- End plate between a servo motor's stator sheets and its front shield. It carries the clamping force and centres the shield on the stator's bore.
- Datum: the motor's axis, with z = 0 on the sheets' front face and + into the sheets. x (to the right) and y (up) are as seen from the sheets, looking toward the shield.
- Sheets: 77.2 mm from the axis to each of four flats, with recessed corners; electrical steel.
- Shield: bears at z = -3 and has a 140 mm register bore, 3.5 mm deep.
- Four M8 tie screws at (69, -35) and each quarter turn. An 11 mm spring sleeve round the first passes through into the sheets.
- The winding's end turns reach 66.4 mm from the axis, and the coils go in after this plate is on.
- The rotor's gap is only 0.6 mm, so the shield must sit true to the stator's bore. The outside is painted.
- 6,000 a year.

The sheets alone can't offer a true face or a register, because their edges and thickness scatter. A plate of S235 can be welded to them and then turned together with the pack on a mandrel in the stator's bore. Face and spigot then run true to that bore, and any taper in the pack is cut away.

The plate is blanked to the sheets' outline, so the painted wall runs on without a step. It is 3 mm thick under the shield. A spigot stands 3 mm further, which leaves 0.5 mm at the bottom of the register. Its diameter is 139.97 mm, 0.03 mm less than the bore, with a 0.5 mm lead-in.

The 135 mm bore clears the end turns by 1.1 mm and lets the coils go in. That leaves a spigot wall of 2.5 mm, which only has to centre, since the screws carry the load. The four 11 mm holes are drilled after welding.

CAD program (build123d, mm):

```python
"""Front stack plate.

z = 0 is the sheets' front face and + runs into the sheets: the shield bears at z = -3 and the spigot ends at z = -6.
x (to the right) and y (up) are as seen from the sheets, looking toward the shield.
"""

from functools import cache
from math import cos, radians, sin, tan
from build123d import *

HALF = 77.5
FLAT_HALF = 40
RECESS_SLOPE = 28
CORNER_R = 8
ROOT_R = 4
ROOT = FLAT_HALF + (HALF - FLAT_HALF) * tan(radians(RECESS_SLOPE)) / (1 + tan(radians(RECESS_SLOPE)))
QUARTERS = (0, 90, 180, 270)
STACK_PLATE_T = 3  # the sheets are welded between two steel plates, which are then turned true to the bore
STACK_COAT = 0.3  # primer and paint over the edges of the sheets
MARK_X, MARK_W, MARK_DEPTH = 9, 2, 0.7  # groove along the top, which shows a sheet laid the wrong way round
INNER_DRAFT = 1.5
LEAD_IN = 0.5
REGISTER_D, REGISTER_PLAY = 140, 0.03
REGISTER_L = 3
STACK_PLATE_BORE = 135
TIE = (69, -35)
SLEEVE_D = 11


def turned(point, angle):
    x, y = point
    return x * cos(radians(angle)) - y * sin(radians(angle)), x * sin(radians(angle)) + y * cos(radians(angle))


TIES = [turned(TIE, a) for a in QUARTERS]
BODY_CORNERS = [turned(p, a) for a in QUARTERS for p in ((HALF, -FLAT_HALF), (HALF, FLAT_HALF), (ROOT, ROOT))]


@cache
def body_section(inset=0):
    with BuildSketch() as section:
        Polygon(*BODY_CORNERS, align=None)
        fillet([v for v in section.vertices() if abs(abs(v.X) - abs(v.Y)) < 1], ROOT_R)
        fillet([v for v in section.vertices() if max(abs(v.X), abs(v.Y)) > HALF - 0.1], CORNER_R)
        if inset:
            offset(amount=-inset)
    return section.sketch


def revolved(*points):
    """A solid of revolution about Z, from (diameter, z) corners."""
    with BuildPart() as ring:
        with BuildSketch(Plane.XZ):
            Polygon(*[(d / 2, z) for d, z in points], align=None)
        revolve(axis=Axis.Z)
    return ring.part


def pin(d, z0, z1, angle=INNER_DRAFT):
    """A drafted round, d across at z0."""
    return revolved((0, z0), (d, z0), (d - 2 * abs(z1 - z0) * tan(radians(angle)), z1), (0, z1))


def stack_section(inset):
    """The body's section with the groove along its top."""
    top = HALF - inset
    with BuildSketch() as section:
        add(body_section(inset))
        Polygon((MARK_X - MARK_W / 2, top), (MARK_X, top - MARK_DEPTH), (MARK_X + MARK_W / 2, top), align=None, mode=Mode.SUBTRACT)
    return section.face()


def stack_plate_section():
    with BuildSketch() as section:
        add(stack_section(STACK_COAT))
        Circle(STACK_PLATE_BORE / 2, mode=Mode.SUBTRACT)
    return section.face()


def spigot_profile(way):
    """A stack plate's spigot as (diameter, z), from its tip to the face that the shield bears on."""
    d, tip = REGISTER_D - REGISTER_PLAY, STACK_PLATE_T + REGISTER_L
    return [(d - 2 * LEAD_IN, way * tip), (d, way * (tip - LEAD_IN)), (d, way * STACK_PLATE_T)]


way = -1

face, tip = way * STACK_PLATE_T, way * (STACK_PLATE_T + REGISTER_L)
with BuildPart() as plate:
    extrude(stack_plate_section(), amount=STACK_PLATE_T, dir=(0, 0, way))
    add(revolved((STACK_PLATE_BORE, face), (STACK_PLATE_BORE, tip), *spigot_profile(way)))
    with Locations(*TIES):
        add(pin(SLEEVE_D, 0, face, 0), mode=Mode.SUBTRACT)

result = plate.part
```
